Two 10 mm square plungers slide in open-topped ways of a housing, and this part is their roof; it also shuts in a small lock bar between them. It lies in a step 60 mm wide, 36.5 mm long and 4.5 mm deep, and must not stand above it; measured from the front edge and centre line, four countersunk M4 screws with 8 mm heads hold it at x ±23, y 10 and 25, and a 7 mm cylindrical screw head must pass through at x 0, y 29.5 to clamp the housing itself. A plunger at x ±15 can press up with 465 N at the front edge, where its upright play is only 0.03 mm; we build 2,000 a year.

Stiffness decides this part. Taking the front as a 15 mm wide strip between screws 46 mm apart, 465 N placed 8 mm from one screw lifts steel by about 0.014 mm. Aluminium would lift about 0.04 mm, more than the plunger's whole play. So it is 304 stainless, using the full 4.5 mm of the step.

The blank is laser cut, its edges and countersinks are milled, and both faces are ground, since the lower one is a sliding surface and the upper one ends flush. At 59.8 × 36.4 mm it stays 0.1 mm inside each side and clear of the step's wall.

The countersinks open to 8.7 mm, so the 8 mm heads sit just below the surface. The hole for the housing's screw is a plain 7.4 mm, so that head bears on the housing and not on the cover.

The part in CadQuery (millimetres):

```python
"""Cover."""

import cadquery as cq

edge_break = 0.3
SIDES = (-1, 1)  # plunger A on the left, B on the right
cover_w, cover_l, cover_t = 59.8, 36.4, 4.5
cover_chamfer = 0.5
screw_x, screw_ys = 23, (10, 25)
screw_spots = [(s * screw_x, y) for s in SIDES for y in screw_ys]
screw_clear = 4.5
screw_sink_d = 8.7
mount_ys = (29.5, 59.5)
mount_cbore_d = 7.4

outline = (
    cq.Workplane("XY")
    .box(cover_w, cover_l, cover_t, centered=(True, False, False))
    .edges("|Z")
    .chamfer(edge_break)
)
front_break = (
    cq.Workplane("YZ")
    .polyline([(0, cover_t), (0, cover_t - edge_break), (edge_break, cover_t)])
    .close()
    .extrude(cover_w / 2, both=True)
)

cover = (
    cq.Workplane("XY")
    .box(cover_w, cover_l, cover_t, centered=(True, False, False))
    .edges("|Y")
    .chamfer(cover_chamfer)
    .intersect(outline)
    .cut(front_break)
)
cover = (
    cover.faces(">Z")
    .workplane(origin=(0, 0, cover_t))
    .pushPoints(screw_spots)
    .cskHole(screw_clear, screw_sink_d, 90)
)
cover = (
    cover.faces(">Z")
    .workplane(origin=(0, 0, cover_t))
    .pushPoints([(0, mount_ys[0])])
    .cskHole(mount_cbore_d, mount_cbore_d + 2 * edge_break, 90)
)

result = cover
```
